Each limb joint of a small walking robot needs a holder for its servo, 48,000 a year. The servo's case is 40.4 x 20 mm, with four M4 ear holes on 48 x 10 mm and the shaft 10.5 mm off the middle. Measured from the ears' underside, the case reaches 27 mm down, and a fork's idle arm passes 35.8 mm down. There a 4.2 mm clinch standoff in line with the shaft carries the fork's bearing and needs 2.3 mm outside the holder. Neighbours bolt on with M3 screws, heads 2.4 mm high, on 14 mm circles: beside the case 18.5 mm down on the middle line, or 8 mm down and 10.5 mm to either side; and under it, 10.5 mm off the middle, away from the shaft. A foot plate uses four M3 on 48 x 10 mm, in rows 8.5 and 18.5 mm down. At the shaft's end nothing may reach beyond 25 mm from its axis. The stall torque is 1.27 N m.

I fold one piece of 2 mm 5052-H32: a base beside the case, a flange under it and two tabs for the ears. At 48,000 a year it is stamped, the strip carried by the base's wings and all three uprights formed in one stroke, then anodised.

The flange's outer face lies 35.8 - 2.3 = 33.5 mm below the ears. The base lies 15 mm from the shaft axis. Less half the case and the sheet, that leaves 3 mm, so the neighbours' 2.4 mm screw heads fit under the servo. The base is 58 mm long, and its corner passes 23.8 mm from the axis, inside the 25 mm limit.

Flange and base are symmetrical, with pivot holes and M3 circles at both 10.5 mm positions, so the servo goes in either way round and no left and right versions are needed. Stall torque puts only 1.27 / (4 x 0.0245) = 13 N on each ear screw.

CAD program (FreeCAD, mm):

```python
"""Cradle: x along the servo, y along its shaft from the flange's outer face, z up from the base's underside.
The ears' underside, from which the brief measures down, lies at y = 33.5; down is toward -y."""

import math
import FreeCAD as App
import Part
from FreeCAD import Vector

T = 2
BEND_R = 2  # inside
BEND_OUT = BEND_R + T
CORNER_R = 2.5
CENTRE_HOLE = 8
BOLT_CIRCLE = 14  # that of the 25-tooth disc horn
M3_HOLE = 3.2
M4_HOLE = 4.2
CRADLE_LENGTH = 58
CRADLE_DEPTH = 37
FLANGE_WIDTH = 41
FLANGE_HEIGHT = 25.5
LIP_WIDTH = 37.5
WING_START = 9.5
TAB_FACE = 33.5
TAB_WIDTH = 8.5
TAB_HEIGHT = 25
RELIEF_END = 28.5
PIVOT = 10.5  # output axis from the cradle's middle
AXIS_HEIGHT = 15
MIDDLE_PATTERN = 15
OUTER_PATTERN = 25.5
WING_HOLES = (15, 25)
WING_HOLE = 4
EAR_PITCH = (48, 10)
STANDOFF = (4.2, 3)  # barrel, which is also its hole, and length


def bolt_circle():
    return [(BOLT_CIRCLE / 2 * math.cos(a), BOLT_CIRCLE / 2 * math.sin(a)) for a in (math.radians(90 * k) for k in range(4))]


def pattern(x, y, centre=CENTRE_HOLE):
    """The brackets' common holes about (x, y), each as (x, y, diameter)."""
    return [(x, y, centre)] + [(x + u, y + v, M3_HOLE) for u, v in bolt_circle()]


def prism(points, direction):
    return Part.Face(Part.makePolygon(points + points[:1])).extrude(direction)


def fillet_at(shape, radius, middles):
    """Round the edges whose middles lie at the given points."""
    edges = [e for e in shape.Edges if any(e.CenterOfMass.distanceToPoint(Vector(*m)) < 1e-4 for m in middles)]
    return shape.makeFillet(radius, edges)


WING_PATTERN = [(side * EAR_PITCH[0] / 2, y) for side in (-1, 1) for y in WING_HOLES]
CRADLE_BASE_HOLES = pattern(0, MIDDLE_PATTERN) + pattern(-PIVOT, OUTER_PATTERN) + pattern(PIVOT, OUTER_PATTERN) + [(x, y, WING_HOLE) for x, y in WING_PATTERN]
CRADLE_FLANGE_HOLES = pattern(-PIVOT, AXIS_HEIGHT, centre=STANDOFF[0]) + pattern(PIVOT, AXIS_HEIGHT, centre=STANDOFF[0])
CRADLE_TAB_HOLES = [(side * EAR_PITCH[0] / 2, AXIS_HEIGHT + up * EAR_PITCH[1] / 2, M4_HOLE) for side in (-1, 1) for up in (-1, 1)]

half, tab_inside = CRADLE_LENGTH / 2, CRADLE_LENGTH / 2 - TAB_WIDTH

# flange, base and tabs in one section
section = [
    (0, 0), (TAB_FACE, 0), (TAB_FACE, TAB_HEIGHT), (TAB_FACE - T, TAB_HEIGHT),
    (TAB_FACE - T, T), (T, T), (T, FLANGE_HEIGHT), (0, FLANGE_HEIGHT),
]
channel = prism([Vector(-half, y, z) for y, z in section], Vector(CRADLE_LENGTH, 0, 0))
channel = fillet_at(channel, BEND_OUT, [(0, 0, 0), (0, TAB_FACE, 0)])
channel = fillet_at(channel, BEND_R, [(0, T, T), (0, TAB_FACE - T, T)])

right = [
    (FLANGE_WIDTH / 2, 0), (FLANGE_WIDTH / 2, WING_START), (half, WING_START),
    (half, TAB_FACE), (tab_inside, TAB_FACE), (tab_inside, RELIEF_END),
]
outline = right + [(-x, y) for x, y in reversed(right)]
plan = prism([Vector(x, y, 0) for x, y in outline], Vector(0, 0, FLANGE_HEIGHT))
plan = fillet_at(plan, CORNER_R, [(s * half, WING_START, FLANGE_HEIGHT / 2) for s in (-1, 1)])
plan = fillet_at(plan, T / 2, [(s * FLANGE_WIDTH / 2, WING_START, FLANGE_HEIGHT / 2) for s in (-1, 1)])
cradle = channel.common(plan).removeSplitter()

# upper corners of the flange and tabs
corners = [(s * FLANGE_WIDTH / 2, T / 2, FLANGE_HEIGHT) for s in (-1, 1)]
corners += [(s * x, TAB_FACE - T / 2, TAB_HEIGHT) for s in (-1, 1) for x in (tab_inside, half)]
cradle = fillet_at(cradle, CORNER_R, corners)

# runs on flat between the tabs' reliefs
lip = Part.makeBox(LIP_WIDTH, CRADLE_DEPTH - RELIEF_END, T, Vector(-LIP_WIDTH / 2, RELIEF_END, 0))
lip = fillet_at(lip, CORNER_R, [(s * LIP_WIDTH / 2, CRADLE_DEPTH, T / 2) for s in (-1, 1)])
cradle = cradle.fuse(lip).removeSplitter()

holes = [Part.makeCylinder(d / 2, T, Vector(x, y, 0)) for x, y, d in CRADLE_BASE_HOLES]
holes += [Part.makeCylinder(d / 2, T, Vector(x, 0, z), Vector(0, 1, 0)) for x, z, d in CRADLE_FLANGE_HOLES]
holes += [Part.makeCylinder(d / 2, T, Vector(x, TAB_FACE - T, z), Vector(0, 1, 0)) for x, z, d in CRADLE_TAB_HOLES]

result = cradle.cut(holes)
Part.show(result)
```
